The dial of a radiator thermostat, 500,000 a year. It is gripped by hand, passes room air to the sensor and shows single kelvins, 11° apart. It must stay white in daylight. Heights run from the valve's seat, angles from the reading mark.

Inside, a cage has a 41.2 mm ring up to 38. From 32.5 up, slots 1.8 wide, 39.2 mm across their floors, lie 9° apart round 90° and 270°. Above, it is only two bars, 12 wide, at 90° and 270°, round a 33.4 mm sensor, and a 25.6 mm cap that ties them and ends at 82.3; the bars are 39 mm across at 45.5 and 36.7 mm at 75.7, and from there round off to the cap with a 6.1 mm radius. Its hooks at 0° and 180°, 13 wide, have barbs 42.6 mm across that catch at 56.2. The dial may sit 45° either way.

Below 32.5 a skirt joins on, 55.2 mm across, 52.2 mm inside, with 3 mm dogs at 192°, 215° and 238° up to 31.9. A 32.6 mm lid, 1.2 thick, hooks into a 30 mm hole; under its rim stand two keys, 2.5 wide and 0.7 high, at 90° and 270°.

Loads: 8 Nm (dogs); 100 N sideways.

Daylight decides the material: ASA keeps its white. The dial is moulded with a 2.4 mm wall, on a core, with two side slides for everything that opens sideways.

Four vents on each side, 2.2 mm wide and 6 mm apart, let the air through. The lowest pair also catches the cage's hooks. The vents run far enough round that the hooks find them in every position.

Six keys, in two groups of three, stand in the cage's slots and turn it. Other ribs steady the dial on the cage's ring.

The grip is slightly oval, with a shallow field on each side. Four ticks, 0.3 mm deep, lie at 11° and 22° on each side of the middle.

A tongue below the widest line carries a 0.45 mm bead for the skirt, and three notches for its dogs: 8/(3 x 0.0254) = 105 N each. The nose has a recess for the lid, over a ledge for its hooks.

CAD program (build123d, mm):

```python
"""Handwheel."""

import functools
import math
from build123d import *

PLAY, FIT = 0.3, 0.1  # a side, between moulded pieces that move, and that are snapped together
TURN_SHUT, TURN_OPEN = -170, 100  # from the 20 C mark to 4.5 C and to 29 C
CAGE_R = 20.6
SPLINE_R = 19.6
SPLINE_Z = 32.5
SPLINE_PITCH = 9
SEAM_Z, SEAM_R, NOSE_Z, NOSE_ROUND, WALL = 32.5, 27.6, 83.7, 3.6, 2.4
BULB = [(SEAM_Z, SEAM_R, SEAM_R, SEAM_R), (38, 26.5, 27.1, 27.1), (44, 23.8, 25.8, 25.8), (50, 19.5, 24, 24), (56, 14.5, 22, 22)]  # z; radius at the scale, opposite it, at the sides
GRIP = [(40, 23, 25), (55, 22.6, 24), (70, 21.9, 22.4), (NOSE_Z, 20.1, 20.1)]  # z; radius at the vents, at the lands
GRIP_FIELD, FIELD_DEPTH = [(5.8, 55.2), (30, 54.9), (30, 77.6), (3.8, 77.3)], 0.3  # x, z
VENTS, VENT_Z, VENT_PITCH, VENT_W, VENT_END, VENT_STAGGER, VENT_ROUND = 4, 57.2, 6, 2.2, 7.8, 0.6, 0.5
SCALE_END, SCALE_END_R, SCALE_SPLAY = (7.9, 42.7), 3.3, 9
TICKS, TICK_STEP, TICK_FAN = (-2, -1, 1, 2), 11, 4.5  # one a kelvin, between the figures
TICK_R, TICK_Z, TICK_L, TICK_W, TICK_DEPTH = 25, 39.7, 2.8, 0.7, 0.3
RIB_ANGLES, RIB_R, RIB_W, RIB_Z = (22.5, 157.5, 202.5, 337.5), 18.2, 1.3, 59
KEY_ANGLES = [side + step for side in (90, 270) for step in (-SPLINE_PITCH, 0, SPLINE_PITCH)]  # ribs that stand in the cage's splines
GUIDE_ANGLES = [*RIB_ANGLES, *KEY_ANGLES]  # ribs that steady the wheel on the cage's ring
TONGUE_Z, TONGUE_R, TONGUE_BORE, BEAD_Z, BEAD = 28.5, 26, 24.8, 30, 0.45
LEDGE_R, LID_SEAT = 15, 82.5
LUG_ANGLE = 180 - (TURN_OPEN + TURN_SHUT) / 2
DOG_ANGLES, DOG_W, DOG_TOP = [LUG_ANGLE + step for step in (-23, 0, 23)], 3, 31.9  # the skirt's dogs stand behind its lug, which ends the turn, and pass the lug's load straight to the handwheel
LID_R = 16.3
LID_KEY_W = 2.5


def rise(length, degrees=0.6):
    """What a draft or slope adds over a length."""
    return length * math.tan(math.radians(degrees))


def turned(points, arc=360):
    """An (r, z) outline revolved about z: a ring, or a sector centred on +x."""
    with BuildPart() as ring:
        with BuildSketch(Plane.XZ):
            Polygon(*points, align=None)
        revolve(axis=Axis.Z, revolution_arc=arc)
    return ring.part.rotate(Axis.Z, -arc / 2)


def band(r0, r1, z0, z1, arc=360):
    return turned([(r0, z0), (r1, z0), (r1, z1), (r0, z1)], arc)


def spokes(r0, r1, width, z0, z1, angles, draft=0.6):
    """Radial bars at the angles, so wide at z0, and narrowing toward z1."""
    narrow = width / 2 - rise(abs(z1 - z0), draft)
    with BuildPart() as bar:
        with BuildSketch(Plane.YZ.offset(r0)):
            Polygon((-width / 2, z0), (width / 2, z0), (narrow, z1), (-narrow, z1), align=None)
        extrude(amount=r1 - r0, dir=(1, 0, 0))
    return [bar.part.rotate(Axis.Z, angle) for angle in angles]


@functools.cache
def bulb(inset):
    with BuildPart() as body:
        for z, near, far, side in BULB:
            with BuildSketch(Plane.XY.offset(z)), Locations(((near - far) / 2, 0)):
                Ellipse(side - inset, (near + far) / 2 - inset, rotation=-90)
        loft()
    return body.part


@functools.cache
def grip(inset):
    with BuildPart() as body:
        for z, vents, lands in GRIP:
            with BuildSketch(Plane.XY.offset(min(z, NOSE_Z - inset))):
                Ellipse(lands - inset, vents - inset, rotation=-90)
        loft()
        fillet(body.faces().sort_by(Axis.Z)[-1].edges(), NOSE_ROUND - inset)
    return body.part


def rib(r, start):
    """A rib inside the handwheel, from its start to the nose, drafted for the core."""
    with BuildPart() as blade:
        for z in (start, NOSE_Z):
            with BuildSketch(Plane.XY.offset(z)), Locations((r - rise(z - start), 0)):
                Rectangle(10, RIB_W + 2 * rise(z - start, 0.5), align=(Align.MIN, Align.CENTER))
        loft()
    return blade.part


@functools.cache
def wheel_room(wall):
    with BuildPart() as room:
        add(bulb(wall))
        add(grip(wall))
        add(band(0, SEAM_R, TONGUE_Z, SEAM_Z))
        r = TONGUE_BORE + WALL - wall
        add(turned([(0, TONGUE_Z), (r, TONGUE_Z), (r - rise(NOSE_Z - TONGUE_Z, 1), NOSE_Z), (0, NOSE_Z)]), mode=Mode.INTERSECT)
        add([rib(CAGE_R + FIT, TONGUE_Z).rotate(Axis.Z, angle) for angle in GUIDE_ANGLES], mode=Mode.SUBTRACT)
        add([rib(SPLINE_R + PLAY, SPLINE_Z).rotate(Axis.Z, angle) for angle in KEY_ANGLES], mode=Mode.SUBTRACT)
    return room.part


def splayed_slot(end, radius, back, front):
    """A round-ended slot across the wheel that opens toward +x, its walls splayed by so many degrees."""
    with BuildPart() as slot:
        with BuildSketch(Plane.XZ):
            with BuildLine():
                arc = CenterArc(end, radius, 90 + front, 180 - front - back)
                Polyline(arc @ 0, arc @ 0 - (arc % 0) * SEAM_R, arc @ 1 + (arc % 1) * SEAM_R, arc @ 1)
            make_face()
        extrude(amount=2 * SEAM_R, both=True)
    return slot.part


def tongue():
    return turned([(0, TONGUE_Z), (TONGUE_R - 0.2, TONGUE_Z), (TONGUE_R + BEAD, BEAD_Z - 0.3), (TONGUE_R + BEAD, BEAD_Z), (TONGUE_R, BEAD_Z + 0.3), (TONGUE_R, SEAM_Z), (0, SEAM_Z)])


def tongue_notches():
    return spokes(TONGUE_BORE - 1, SEAM_R, DOG_W + FIT, TONGUE_Z, DOG_TOP + PLAY, DOG_ANGLES)


with BuildPart() as fields:
    with BuildSketch(Plane.XZ):
        Polygon(*GRIP_FIELD, align=None)
        mirror(about=Plane.YZ)
    extrude(amount=SEAM_R, both=True)
    add(grip(FIELD_DEPTH), mode=Mode.SUBTRACT)
with BuildPart() as scale_field:
    add(splayed_slot(SCALE_END, SCALE_END_R, SCALE_SPLAY, 1))
    add([bulb(FIELD_DEPTH), grip(FIELD_DEPTH)], mode=Mode.SUBTRACT)
with BuildPart() as ticks:
    with BuildSketch(Plane.YZ):
        for k in TICKS:
            with Locations((TICK_R * math.sin(math.radians(k * TICK_STEP)), TICK_Z)):
                Rectangle(TICK_W, TICK_L, rotation=TICK_FAN * k)
    extrude(amount=SEAM_R)
    add(bulb(FIELD_DEPTH + TICK_DEPTH), mode=Mode.SUBTRACT)
with BuildPart() as wheel:
    # Bulb with the scale field and its ticks, oval grip with its two fields, tongue for the skirt ring
    add([bulb(0), grip(0)])
    add([scale_field.part, ticks.part, fields.part], mode=Mode.SUBTRACT)
    add(tongue())
    add(wheel_room(WALL), mode=Mode.SUBTRACT)
    vents = [splayed_slot((VENT_END - k * VENT_STAGGER, VENT_Z + k * VENT_PITCH), VENT_W / 2, 0.6, 0.6) for k in range(VENTS)]
    add(vents + [vent.rotate(Axis.Z, 180) for vent in vents], mode=Mode.SUBTRACT)
    skin = grip(FIELD_DEPTH).shell()
    fillet(wheel.edges(Select.NEW).filter_by(lambda edge: skin.distance_to(edge @ 0.5) < FIT), VENT_ROUND)
    # Ribs that tie the louvres
    add([rib(RIB_R, RIB_Z).rotate(Axis.Z, angle) & wheel_room(WALL - 0.1) for angle in RIB_ANGLES])
    # Keyed seat for the lid, notches for the skirt ring's dogs
    add(turned([(0, NOSE_Z - WALL - 1), (LEDGE_R, NOSE_Z - WALL - 1), (LEDGE_R, LID_SEAT), (LID_R + FIT, LID_SEAT), (LID_R + 2 * FIT, NOSE_Z + 1), (0, NOSE_Z + 1)]), mode=Mode.SUBTRACT)
    add(spokes(LEDGE_R - 1, LID_R - FIT, LID_KEY_W + PLAY, LID_SEAT, NOSE_Z - WALL - FIT, (90, 270)), mode=Mode.SUBTRACT)
    add(tongue_notches(), mode=Mode.SUBTRACT)

result = wheel.part
```
